A valve cabinet of about 8 kg is carried beside a frame of 60 mm square steel tubes with 3 mm walls, and three of these parts hold it off the frame. The cabinet's back must lie 36 mm from the tubes' faces. An M8 × 20 screw at each point passes through 9.5 mm of sheet and valve block before it reaches the part. Two points lie on a tube's centre line and the third is 10 mm off it. One of the first two is only 10 mm from the corner where the centre lines of two tubes meet, so their 45° mitre weld runs beneath the part. The tubes' corners are rounded by 4.5 mm. The cabinet comes off for service, and people knock against it. With three on each machine, 180 are needed a year.

Eight kilograms are little, so fixing and access settle this part. A 3 mm tube wall is too thin for a lasting M8 thread. A solid boss welded to it gives the thread depth and the distance in one piece.

It is S355 bright bar, cut to 36 mm, with 1 mm chamfers at the ends, tapped at one end and painted with the frame. The screw enters by 20 − 9.5 = 10.5 mm. The M8 thread is 16 deep, so the screw can't bottom before it clamps.

The diameter of 25 comes from the off-centre point. There the boss reaches 10 + 12.5 = 22.5 mm from the tube's centre line, and the flat ends at 25.5. That leaves 3 mm for the weld on the narrow side. The same piece then serves all three points. At the corner the mitre weld passes 10 / √2 = 7.1 mm from the boss's centre, inside its radius of 12.5 mm. That weld must be ground flush before the boss goes on, or the bead tilts it and holds it off the face.

The model, in build123d:

```python
"""Cabinet boss."""

from build123d import *

BOSS_THREAD = (8, 16)
BOSS_D = 25
POST = 60
HANGER_Z = -326
CABINET_AT = (66, 285, HANGER_Z - 45)
CABINET_BOSS = dict(outer=[(BOSS_D, 0, CABINET_AT[0] - POST / 2)], inner=[], edge=1)
LOW = (Align.CENTER, Align.CENTER, Align.MIN)


def outline(points, mode=Mode.ADD):
    """A polygon in the open sketch; a third number rounds that corner."""
    area = sum(a[0] * b[1] - a[1] * b[0] for a, b in zip(points, points[1:] + points[:1]))
    face = Face(Wire.make_polygon([p[:2] for p in (points if area > 0 else points[::-1])]))
    for p in points:
        if len(p) > 2:
            face = face.fillet_2d(p[2], [face.vertices().sort_by_distance((*p[:2], 0))[0]])
    add(face, mode=mode)


def peg(d, at, way, length, mode=Mode.ADD):
    with Locations(Plane(at, z_dir=way)):
        Cylinder(d / 2, length, align=LOW, mode=mode)


def bore(d, at, way, depth):
    peg(d, at, way, depth, Mode.SUBTRACT)


PITCH = {4: 0.7, 5: 0.8, 6: 1, 8: 1.25, 10: 1.5, 12: 1.75, 16: 2, 20: 2.5}


def tapped(d, at, way, depth):
    """A blind thread, its core hole three pitches deeper."""
    bore(d, at, way, depth)
    bore(round(d - PITCH[d] + 0.01, 1), at, way, depth + 3 * PITCH[d])


def contour(steps, side, edge):
    """Points (r, z) along stepped diameters, with each outer corner chamfered but those of a hole through a web; side is 1 outside and -1 in a bore."""
    points = []
    for k, (d, z0, z1) in enumerate(steps):
        low, high = (min(edge, side * (d - steps[j][0]) / 2) * (steps[j][0] < 2 * d) if 0 <= j < len(steps) else edge for j in (k - 1, k + 1))
        points += [(d / 2 - side * low, z0), (d / 2, z0 + low)] if low > 0 else [(d / 2, z0)]
        points += [(d / 2, z1 - high), (d / 2 - side * high, z1)] if high > 0 else [(d / 2, z1)]
    return [p for k, p in enumerate(points) if k == 0 or p != points[k - 1]]


def turned(outer, inner, edge):
    inside = contour(inner, -1, edge) if inner else [(0, outer[0][1]), (0, outer[-1][2])]
    with BuildPart() as piece:
        with BuildSketch(Plane.XZ):
            outline(contour(outer, 1, edge) + inside[::-1])
        revolve(axis=Axis.Z)
    return piece.part


def stud(steps, thread, depth, end):
    """A turned piece with a blind thread in its upper (1) or lower (-1) end."""
    with BuildPart() as piece:
        add(turned(**steps))
        tapped(thread, (0, 0, steps["outer"][-1][2] if end > 0 else steps["outer"][0][1]), (0, 0, -end), depth)
    return piece.part


result = stud(CABINET_BOSS, *BOSS_THREAD, 1)
```
